Ten punches a year, to blank 50 mm discs from 1 mm DC01 strip. The die's opening is 50.00. The cut takes 44 kN, and the strip then pulls back with up to 4.4 kN.

Depths are from the upper face of the punch's holding plate, against which a hard flat plate lies. The holding plate is 30 thick, with a 55 H7 bore and a counterbore of 61, 6 deep, on top. The punch goes in from above. Further down it passes through a stripper that starts at 136.5 at its closest, with bores of 51 and then 50.4.

At the bottom of the stroke the die's face is at 197.5, and the punch should be 1 mm inside it. We want 50,000 discs between regrinds; the end face is ground back many times.

The die sets the disc's size, so the gap comes off the punch. At 5.5% of the thickness a side, it is 49.89 in diameter. It is 198.5 long, which puts it 1 mm into the die. The cutting part keeps its diameter for 144.5 mm, so grinding the end changes only the length.

A head of 60 x 6 fills the counterbore's depth and takes the strip's pull: 4400 N on the ring outside 55 is about 10 MPa. The push gives 44,000 / 1955 = 23 MPa in the cutting part.

The seat is 55.02, a press fit in the plate. Below the plate the body drops to 54.9, so it slides through the bore until the last part and isn't scored. It then tapers to the cutting diameter, well above the stripper.

I turn it from D2, harden it to 60 HRC for wear, and grind it round and on both ends. A groove under the head clears the wheel.

The part in build123d (millimetres):

```python
"""Punch."""

from build123d import *

DISC_D = 50
STRIP_T = 1
CUT_GAP = 0.055 * STRIP_T  # between punch and die, a side
LEAD = 1
ENTRY = 1
PUNCH_TIGHT = 0.02
HEAD_SUNK = 0.5
PLATE_T = 25
RELIEF_R = 1  # round groove for the grinding wheel's run-out at collars and heads
STEP_L = 2
HOLDER_T = 30
BACKING_T = 3
BOLT_L = 150
BOLT_HEAD_H = 14
SQUEEZE = LEAD + STRIP_T + ENTRY  # the stripper and its bolts rise so far at each cut
BOLT_SEAT_DEEP = BOLT_HEAD_H + SQUEEZE + HEAD_SUNK
PAD_T = 35
DAYLIGHT = BOLT_L + BOLT_SEAT_DEEP - PLATE_T - BACKING_T - HOLDER_T  # stripper to punch plate
PUNCH_D, PUNCH_L = DISC_D - 2 * CUT_GAP, HOLDER_T + DAYLIGHT + PLATE_T + PAD_T - LEAD
PUNCH_HEAD_D, PUNCH_HEAD_H, PUNCH_BODY_D, PUNCH_BODY_L, PUNCH_TAPER_L = 60, 6, 55, 48, 6
PUNCH_EASE = 0.1  # below its plate the body is so much thinner, and passes the seat freely

seat, body = (PUNCH_BODY_D + PUNCH_TIGHT) / 2, (PUNCH_BODY_D - PUNCH_EASE) / 2
with BuildPart() as punch:
    with BuildSketch(Plane.XZ):
        Polygon((0, 0), (0, -PUNCH_L), (PUNCH_D / 2, -PUNCH_L), (PUNCH_D / 2, -PUNCH_BODY_L - PUNCH_TAPER_L), (body, -PUNCH_BODY_L),
                (body, -HOLDER_T - STEP_L), (seat, -HOLDER_T), (seat, -PUNCH_HEAD_H), (PUNCH_HEAD_D / 2, -PUNCH_HEAD_H), (PUNCH_HEAD_D / 2, 0), align=None)
        with Locations((seat, -PUNCH_HEAD_H - RELIEF_R)):
            Circle(RELIEF_R, mode=Mode.SUBTRACT)
    revolve(axis=Axis.Z)

result = punch.part
```
